- Needed: 400 a year, to join a landing leg to the underside of a drone's hub.
- Datum: the point where the leg's axis meets the hub plate's underside. x points outward and y along the aircraft.
- The leg is a carbon tube, 20 mm outside and up to 0.13 mm under size. It runs down and outward, 20 degrees from the vertical.
- The hub plate is level and 3 mm thick. It has 4.5 mm holes at (-8, ±12) and (13, ±12).
- The tank, packs and spraying gear hang on the legs. At 2.5 g a leg pulls out of its socket with 110 N along its axis. On landing it pushes in.
- The leg must come out for repair, without damage to the tube.
- Outdoors, wet, with crop spray.

Because the leg has to come out again, it is clamped and not bonded. The piece is milled from a 6061 block. Its top is faced 20 degrees off square to the bore, so it lies flat under the level plate, and four M4 threads, 8.5 mm deep, match the plate's holes.

The bore is 20.1 mm and 35 mm deep. Its floor stops the leg if a hard landing makes it slip.

One M3 screw through an ear closes the neck on the tube. The slit is 2 mm wide because the ear's tips close by about 1.5 mm on the thinnest tube; a 1 mm slit would shut before it gripped. A second cut, also 2 mm wide, crosses the slit's upper end. Without it the solid head would hold the jaws open.

I estimate at least 4.4 kN between jaws and tube. At a friction of 0.15 that holds 660 N, six times the pull. The clear anodising is masked at the threads.

The model, in CadQuery:

```python
"""Leg socket. The origin is the brief's datum, but z runs up the leg's axis, so the level plate lies 20 degrees off XY."""

import math
import cadquery as cq

SPLAY = 20
LEAD = 0.5
SLIP = 0.1
M3_CLEAR = 3.2
WIDE_SLIT_W = 2  # it stays open when the jaws have closed on the thinnest tube
LEG_D = 20
SOCKET_HEAD, SOCKET_NECK, SOCKET_END, SOCKET_FLOOR, SOCKET_NECK_D, SOCKET_TAP = (-19, 17, 32), -19, -44, -9, 25, 8.5  # head: inner x, outer x, width
SOCKET_HOLES = [(u, y) for u in (-8, 13) for y in (-12, 12)]
EAR_W, EAR_OUT, EAR_SCREW, SOCKET_PINCH_Z, SOCKET_SAW = 10, 19, 14, -37, (50, -26, -42)
CROSS_CUT_W, CROSS_CUT_SAW = 2, (50, -30, -22.5)  # saw: diameter, x, z; a cut across the slit's end frees the leg socket's jaws from its head


def polar(r, angle, across=0):
    a = math.radians(angle)
    return r * math.cos(a) - across * math.sin(a), r * math.sin(a) + across * math.cos(a)


def tangent(centre, radius, point, side):
    """Where a line from the point touches the circle."""
    dx, dy = point[0] - centre[0], point[1] - centre[1]
    x, y = polar(radius, math.degrees(math.atan2(dy, dx) + side * math.acos(radius / math.hypot(dx, dy))))
    return centre[0] + x, centre[1] + y


COS, SIN = polar(1, SPLAY)
LEVEL = cq.Plane(origin=(0, 0, 0), xDir=(COS, 0, -SIN), normal=(SIN, 0, COS))  # a level plane, seen from a piece on the leg


def socket_head(z, height):
    inner, outer, width = SOCKET_HEAD
    return (
        cq.Workplane("XY", origin=((inner + outer) / 2, 0, z))
        .rect(outer - inner, width)
        .extrude(height)
        .edges("|Z")
        .fillet(6)
    )


def eared(d, z):
    """The outline of a socket with an ear toward -x."""
    x, y = tangent((0, 0), d / 2, (-EAR_OUT, EAR_W / 2), -1)
    return (
        cq.Workplane("XY", origin=(0, 0, z))
        .moveTo(-EAR_OUT, -EAR_W / 2)
        .lineTo(-EAR_OUT, EAR_W / 2)
        .lineTo(x, y)
        .threePointArc((d / 2, 0), (x, -y))
        .close()
    )


def pinch_waste(z, saw, width):
    """The slit of an ear, with the seat, clearance and M3 thread of its screw."""
    thread = cq.Workplane("XZ", origin=(-EAR_SCREW, 0, z)).circle(1.5).extrude(1.5 * EAR_W, both=True)
    clearance = cq.Workplane("XZ", origin=(-EAR_SCREW, 0, z)).circle(M3_CLEAR / 2).extrude(EAR_W)
    seat = cq.Workplane("XZ", origin=(-EAR_SCREW, -EAR_W / 2, z)).circle(3).extrude(EAR_W)
    slit = cq.Workplane("XZ", origin=(saw[1], 0, saw[2])).circle(saw[0] / 2).extrude(width / 2, both=True)
    return thread.union(clearance).union(seat).union(slit)


above = cq.Workplane(LEVEL).rect(100, 100).extrude(50)
neck = eared(SOCKET_NECK_D, SOCKET_NECK).extrude(SOCKET_END - SOCKET_NECK)

bore_r = (LEG_D + SLIP) / 2
bore = (
    cq.Workplane("XZ")
    .polyline([
        (0, SOCKET_END),
        (bore_r + LEAD, SOCKET_END),
        (bore_r, SOCKET_END + LEAD),
        (bore_r, SOCKET_FLOOR),
        (0, SOCKET_FLOOR),
    ])
    .close()
    .revolve(360, (0, 0, 0), (0, 1, 0))
)

screw_holes = cq.Workplane(LEVEL).pushPoints(SOCKET_HOLES).circle(2).extrude(-SOCKET_TAP)  # M4
tap_holes = cq.Workplane(LEVEL).pushPoints(SOCKET_HOLES).circle(1.65).extrude(-(SOCKET_TAP + 2))

cross_cut = (
    cq.Workplane("XY", origin=(CROSS_CUT_SAW[1], 0, CROSS_CUT_SAW[2]))
    .circle(CROSS_CUT_SAW[0] / 2)
    .extrude(CROSS_CUT_W / 2, both=True)
)

result = (
    socket_head(SOCKET_NECK, 30)
    .cut(above)
    .union(neck)
    .cut(bore)
    .cut(screw_holes)
    .cut(tap_holes)
    .cut(pinch_waste(SOCKET_PINCH_Z, SOCKET_SAW, WIDE_SLIT_W))
    .cut(cross_cut)
)
```
